- Closes the back of a small truck robot's cab and holds the rear of its roof.
- Heights are from the floor, widths from the truck's middle.
- Side plates: inner faces at ±27.5 mm. Each has a slot 2.75 wide and 10.25 high, centred at 55.3 mm, through its 2.5 mm thickness. The plates end at a height of 81 mm.
- Roof: a tab 10 wide and 2.5 thick comes through this wall in the middle, centred at 77.05 mm.
- Load: a pupil's finger. It is held by its neighbours alone and goes in without tools.
- 2,000 a year, for indoor use.

With slots waiting on both sides, this is a flat plate with a tab at each end, laser-cut from 2.5 mm black acrylic. It fills the 55 mm between the side plates, and the tabs end flush with their outer faces. The tips have 0.4 mm chamfers, so that a pupil finds the slots easily.

The roof's slot is 10.25 x 2.75 mm, which gives the tab 0.25 mm of play. The wall runs up to 81 mm, level with the side plates, and so keeps a web of 2.6 mm above that slot. Its upper corners are rounded to 5 mm. At the bottom it ends at 48 mm, 2.3 mm below the tabs.

The part in CadQuery (millimetres):

```python
"""Cab rear wall, lying flat: x is measured from the truck's middle, y is the height from the floor."""

import cadquery as cq

T = 2.5  # black cast acrylic; set to the measured sheet for each batch
PLAY = 0.25  # of a tab in its slot
TAB = 10
LEAD_IN = 0.4  # chamfer on the tip of a tab
INSIDE = 55  # between the side plates
CAB_Z = 81
CAB_R = 5
REAR_TAB_Z = 55.3
REAR_Z0 = 48
ROOF_Z = 75.8


def tabs(length, width):
    """A strip across a plate whose two ends stand out as tabs."""
    return cq.Workplane("XY").rect(length, width).extrude(T).edges("|Z").chamfer(LEAD_IN)


def cab_wall(bottom, tab_z):
    """What the cab's front and rear wall share: round shoulders, a tab each side and the slot for the roof."""
    wall = (
        cq.Workplane("XY", origin=(0, (bottom + CAB_Z) / 2, 0))
        .rect(INSIDE, CAB_Z - bottom)
        .extrude(T)
        .edges("|Z and <Y")
        .fillet(0.5)
        .edges("|Z and >Y")
        .fillet(CAB_R)
    )
    slot = (
        cq.Workplane("XY", origin=(0, ROOF_Z + T / 2, 0))
        .rect(TAB + PLAY, T + PLAY)
        .extrude(T)
    )
    return wall.union(tabs(INSIDE + 2 * T, TAB).translate((0, tab_z, 0))).cut(slot)


plate = cab_wall(REAR_Z0, REAR_TAB_Z)

result = plate
```
